At the foot of a welded column a machined plate carries a bearing ring with a horizontal axis, and a C-arm of 284 kg on it. We need what joins that plate to the column. The arm tips it with up to 3.7 kN m.

From the bearing's axis: the plate is 222 mm wide, 25 thick, and reaches from 265 below to 258 above. It must be set square over shims, 20 mm square and 0 to 2 thick, from behind. The column's side plates are 226 mm apart. Twelve M10 bolts on a 184 mm circle, in 18 mm counterbores, are tightened from behind. A gearbox 140 mm square, centred 186 below the axis, is pushed in from behind afterwards. An M5 earth stud is wanted on the rear. 120 a year.

Everything is reached from behind, so this is a frame and not a wall. It is 20 mm steel, laser-cut, 226 mm wide to weld between the sides and as tall as the plate, 523 mm.

A round opening of 206 mm clears the ring bolts' counterbores by 2 mm. From there a slot 150 mm wide runs out at the bottom and leaves the gearbox 5 mm on each side. Beside the axis only 10 mm of frame remain; the side plates that it is welded to carry the load past there.

Eight M10 screws pass through to the plate, four on each side at ±94 mm, spread over 460 mm of height. With 3.7 kN m the outermost takes about 3.4 kN. Their 11 mm holes leave room to align the plate, and the shims absorb the weld's distortion. An M5 thread takes the earth stud.

The part in build123d (millimetres):

```python
"""Foot frame. Welded between the column's sides, behind the foot plate.

The bearing's axis runs along x at y = 0 and z = ISO_Z = 1020; z points up, and the rear faces -x.
"""

from typing import NamedTuple
from build123d import *

X = Vector(1, 0, 0)
Y = Vector(0, 1, 0)
UP, DOWN = (Align.CENTER, Align.CENTER, Align.MIN), (Align.CENTER, Align.CENTER, Align.MAX)
SIDES = (-1, 1)  # near, far
PITCH = {3: 0.5, 4: 0.7, 5: 0.8, 6: 1, 8: 1.25, 10: 1.5, 12: 1, 16: 1.5, 25: 1.5}  # from M12 on, the fine threads of switches, studs and glands
CLEARANCE = {3: 3.4, 4: 4.5, 5: 5.5, 6: 6.6, 8: 9, 10: 11, 12: 13.5}  # ISO 273 medium
COUNTERBORE = {4: 8, 5: 10, 6: 11, 8: 15, 10: 18}
CAP = "ISO4762"
SUNK = "ISO10642"
STUD = "stud"
SHIM_T = 1


def seat(at, way, across=None):
    """A place on a face; its z points out of the work."""
    return Plane(origin=at, x_dir=across, z_dir=way).location


def raised(seats, by):
    return [s * Pos(0, 0, by) for s in seats]


class Screws(NamedTuple):
    """Like screws, or studs of bought parts: heads on the seats, the thread begins one grip below."""

    name: str
    kind: str
    m: int
    length: float
    grip: float
    seats: list
    fine: float = 0

    @property
    def pitch(self):
        return self.fine or PITCH[self.m]

    def at(self, *places, name=None):
        return self._replace(name=name or self.name, seats=[p * s for p in places for s in self.seats])

    @property
    def copies(self):
        return [f"{self.name}-{k + 1}" for k in range(len(self.seats))]


FLOOR_GAP = 50  # under the C; heights count from the C's lowest point, and the room's floor lies this much lower
ISO_Z = 1070 - FLOOR_GAP
RING_HEIGHT, RING_STEP, SPIGOT, RING_PLATE_T = 40, 12, 3, 25
RING_STACK = RING_HEIGHT + RING_STEP


def earth_stud(link, at, way):
    """Its seat is masked in coating."""
    return Screws(f"{link} earth stud", STUD, 5, 8, 0, [seat(at, way)])


COLUMN_HALF = 125
COLUMN_SIDE_T = 12
COLUMN_INSIDE = COLUMN_HALF - COLUMN_SIDE_T
HOLDER_BACK = -1193
FOOT_PLATE_T = RING_PLATE_T
FOOT_PLATE_Z = (755, 1278)
FOOT_FACE = HOLDER_BACK - RING_STACK + SPIGOT
FOOT_FRAME_T, FOOT_FRAME_SLOT, FOOT_FRAME_R = 20, 75, 103  # it leaves the gearbox and the ring's bolts free
FOOT_FRAME_X = FOOT_FACE - FOOT_PLATE_T - SHIM_T - FOOT_FRAME_T
FOOT_FRAME_SCREWS = Screws("Foot frame screw", CAP, 10, 40, FOOT_FRAME_T + SHIM_T, [seat((FOOT_FRAME_X, s * 94, z), -X, s * Y) for s in SIDES for z in (785, 915, 1125, 1245)])
COLUMN_EARTH = earth_stud("Column", (FOOT_FRAME_X, 20, 1200), -X)


def block(x, y, z, mode=Mode.ADD):
    with Locations((sum(x) / 2, sum(y) / 2, sum(z) / 2)):
        Box(*(abs(b - a) for a, b in (x, y, z)), mode=mode)


def rod(seats, d, z0, z1, mode=Mode.ADD):
    with Locations(*raised(seats, min(z0, z1))):
        Cylinder(d / 2, abs(z1 - z0), align=UP, mode=mode)


def bore(seats, d, z0, z1):
    rod(seats, d, z0, z1, Mode.SUBTRACT)


def clearance(screws, sunk=0, past=0):
    """The screws' holes in the piece under their heads, counterbored by sunk."""
    bore(screws.seats, CLEARANCE[screws.m], past, -screws.grip - past)
    if sunk:
        bore(screws.seats, COUNTERBORE[screws.m], 0, sunk)
    if screws.kind == SUNK:
        with Locations(*screws.seats):
            Cone(screws.m * 0.5, screws.m * 1.12, screws.m * 0.62, align=DOWN, mode=Mode.SUBTRACT)


def thread_depth(screws):
    return screws.length - screws.grip + 2 * screws.pitch


def tapped(screws, through=0, core=True):
    """The screws' threads: right through a wall that thick, or blind over a deeper core hole."""
    mouths, pitch = raised(screws.seats, -screws.grip), screws.pitch
    bore(mouths, screws.m, 0.5, -(through or thread_depth(screws)))
    if core and not through:
        bore(mouths, round(screws.m - pitch + 0.01, 1), 0, -thread_depth(screws) - 3 * pitch)


low, high = FOOT_PLATE_Z
with BuildPart() as part:
    block((FOOT_FRAME_X, FOOT_FRAME_X + FOOT_FRAME_T), (-COLUMN_INSIDE, COLUMN_INSIDE), (low, high))
    block((FOOT_FRAME_X, FOOT_FRAME_X + FOOT_FRAME_T), (-FOOT_FRAME_SLOT, FOOT_FRAME_SLOT), (low, ISO_Z), Mode.SUBTRACT)
    bore([seat((FOOT_FRAME_X, 0, ISO_Z), X)], 2 * FOOT_FRAME_R, 0, FOOT_FRAME_T)
    clearance(FOOT_FRAME_SCREWS)
    tapped(COLUMN_EARTH, through=FOOT_FRAME_T)

result = part.part
```
